This cover closes the belt drive of an electric cylinder against dust and fingers, and carries no working load; 400 are needed a year. It closes against the underside of an aluminium plate. From the ball screw's axis on that joint face, with x toward the motor and depth counted downward, the plate spans x −45 to 181 and y ±59, with 2.5 mm corners. It has M5 threads, 12 mm deep, at x −37, 56.5 and 150, y ±51, and 4 mm pins standing 6 mm proud at (10, −51) and (170, 51). Pulleys with 73 mm flanges turn at x 0 and x 116, the second adjustable by 2 mm either way, and their end screws reach 45 mm deep. Four 13 mm screw heads hang 3 mm below the joint at x ±30, y ±30.

The cover needs a deep, clean pocket and a flat joint. At 400 a year it is milled from 6061-T6 plate: a casting would still need its joint face, screw holes and pin holes cut.

The pocket is 216 × 88 mm and 50 mm deep, which leaves 5 mm under the end screws. The pulley flanges clear the side walls by 7.5 mm and the near end wall by 3.5 mm. Corners of 12 mm radius let a stout cutter reach the floor, and still clear the hanging screw heads.

The end walls are 5 mm and the floor 6 mm, enough for a cover. The side walls are 15 mm, because the M5 screws run through them from below into the plate. Their heads sit in counterbores 5.5 mm deep, so the underside stays flat. The pin holes are reamed to 4.03 mm, so the cover slides on and off the pins by hand. Outer edges are broken by 0.5 mm.

The part in OpenSCAD (millimetres):

```openscad
// Belt housing, the way up it is fitted. x and y are the brief's; z counts upward from the underside, so the joint face lies at z = 56.

$fn = 96;
eps = 0.01;

EDGE = 0.5; // broken edges and lead-ins
LEAD_IN = 1; // the pin holes are drilled this far past their reamed depth
CLEARANCE = 5.5;
COUNTERBORE = 10;
DRILL_POINT = tan(20) / 2; // height of a 140 degree point for each mm of diameter
DOWEL_D = 4;
DOWEL_FREE = 4.03;
DOWEL_DRILL = 3.8;
DOWEL_DEPTH = 6.5;
CASE_X0 = -45;
CASE_L = 226;
CASE_W = 118;
CASE_R = 2.5;
HOUSING_H = 56;
CASE_MID = CASE_X0 + CASE_L / 2;
CAVITY_L = 216;
CAVITY_W = 88;
CAVITY_R = 12;
FLOOR_T = 6;
CASE_SCREW_SINK = 5.5;
CASE_SCREW_XS = [-37, 56.5, 150];
CASE_SCREW_Y = 51;
CASE_SCREWS = [for (side = [-1, 1], x = CASE_SCREW_XS) [x, side * CASE_SCREW_Y]];
CASE_DOWELS = [[10, -CASE_SCREW_Y], [170, CASE_SCREW_Y]];

module rounded_rectangle(l, w, r) {
    offset(r = r)
        square([l - 2 * r, w - 2 * r], center = true);
}

module rounded_block(l, w, r, h, edge) {
    hull() {
        linear_extrude(h)
            rounded_rectangle(l - 2 * edge, w - 2 * edge, r - edge);
        translate([0, 0, edge])
            linear_extrude(h - 2 * edge)
                rounded_rectangle(l, w, r);
    }
}

// Cuts from its mouth at z = 0 downward.
module counterbored_hole(head_depth, depth) {
    translate([0, 0, -head_depth])
        cylinder(d = COUNTERBORE, h = head_depth + eps);
    translate([0, 0, -depth - eps])
        cylinder(d = CLEARANCE, h = depth + 2 * eps);
}

// A blind hole, reamed over size so that the dowel slides in.
module dowel_hole(d = DOWEL_FREE) {
    floor_z = -DOWEL_DEPTH - LEAD_IN;
    rotate_extrude()
        polygon([
            [0, eps],
            [(DOWEL_D + EDGE) / 2, eps],
            [(DOWEL_D + EDGE) / 2, 0],
            [d / 2, -EDGE / 2],
            [d / 2, -DOWEL_DEPTH],
            [DOWEL_DRILL / 2, -DOWEL_DEPTH],
            [DOWEL_DRILL / 2, floor_z],
            [0, floor_z - DRILL_POINT * DOWEL_DRILL]
        ]);
}

module housing() {
    difference() {
        translate([CASE_MID, 0, 0])
            rounded_block(CASE_L, CASE_W, CASE_R, HOUSING_H, EDGE);
        translate([CASE_MID, 0, FLOOR_T])
            linear_extrude(HOUSING_H)
                rounded_rectangle(CAVITY_L, CAVITY_W, CAVITY_R);
        for (p = CASE_SCREWS)
            translate([p[0], p[1], 0])
                rotate([180, 0, 0])
                    counterbored_hole(CASE_SCREW_SINK, HOUSING_H);
        for (p = CASE_DOWELS)
            translate([p[0], p[1], HOUSING_H])
                dowel_hole();
    }
}

housing();
```
